- Closes the hollow underside of a 32.6 kg benchtop pipetting instrument, below a motor and wiring. It comes off for service.
- Datum: centre of the base's rim plane. The cast opening inside the rim is 256 x 348 mm with 21 mm corner radii. An arch 6 mm high, 150 mm wide at its top, cuts through the front of the rim.
- Four bosses of 12 mm diameter with M5 threads stand at x ±112, y ±158. They end 1.52 mm above the rim plane.
- A rubber foot sits below each boss, and its screw passes through the plate. Average load per foot: 32.6 x 9.81 / 4 = 80 N.
- The plate may not stand below the rim plane. The motor's underside is 6 mm above that plane.
- Indoors, 10 to 30 °C, wiped daily with 70 % ethanol.
- 300 a year.

This is a flat cover that is loaded only where the feet clamp it to the bosses. There 80 N on a 12 mm boss with a 5.5 mm hole gives 80 / 89 = 0.9 N/mm². The screw's clamp force gives more: at about 7 kN, a fully tightened M5 of class 8.8, it is 7000 / 89 = 79 N/mm². 5052-H32 yields at 160 N/mm² or more, so thickness is not a matter of strength. I take 1.52 mm sheet because it fills the step between boss and rim and lies flush. It leaves 4.5 mm under the motor.

The plate is laser cut from aluminium 5052-H32, which needs no tooling at 300 a year, and it has no bends. Anodising all over stands up to the daily ethanol.

At 250 x 340 mm it clears the cast opening by 3 mm at the sides and 4 mm at the ends, so the inside of the rim can stay as cast. The 20 mm corners keep that gap around the bends of the rim. In the front arch a slot 6 - 1.52 = 4.5 mm high stays open above the plate, too low for a finger. Four 5.5 mm holes give the M5 foot screws 0.25 mm all round.

The model, in OpenSCAD:

```openscad
// Bottom plate. z = 0 is the rim plane, and the centre of the rim lies at y = 56.

$fn = 96;

SHEET = 1.52;
CLEARANCE = 5.5;  // M5
SIDES = [-1, 1];
BASE_W = 270;
BASE_FRONT = -125;
BASE_BACK = 237;
FEET = [for (s = SIDES, y = [BASE_FRONT + 23, BASE_BACK - 23]) [s * (BASE_W / 2 - 23), y]];
CORNER_R = 20;
eps = 0.01;

module rounded_rectangle(w, d, r) {
    offset(r = r)
        square([w - 2 * r, d - 2 * r], center = true);
}

module foot_screw_holes() {
    for (p = FEET)
        translate([p[0], p[1], -eps])
            cylinder(d = CLEARANCE, h = SHEET + 2 * eps);
}

difference() {
    translate([0, (BASE_BACK + BASE_FRONT) / 2, 0])
        linear_extrude(height = SHEET)
            rounded_rectangle(BASE_W - 20, BASE_BACK - BASE_FRONT - 22, CORNER_R);
    foot_screw_holes();
}
```
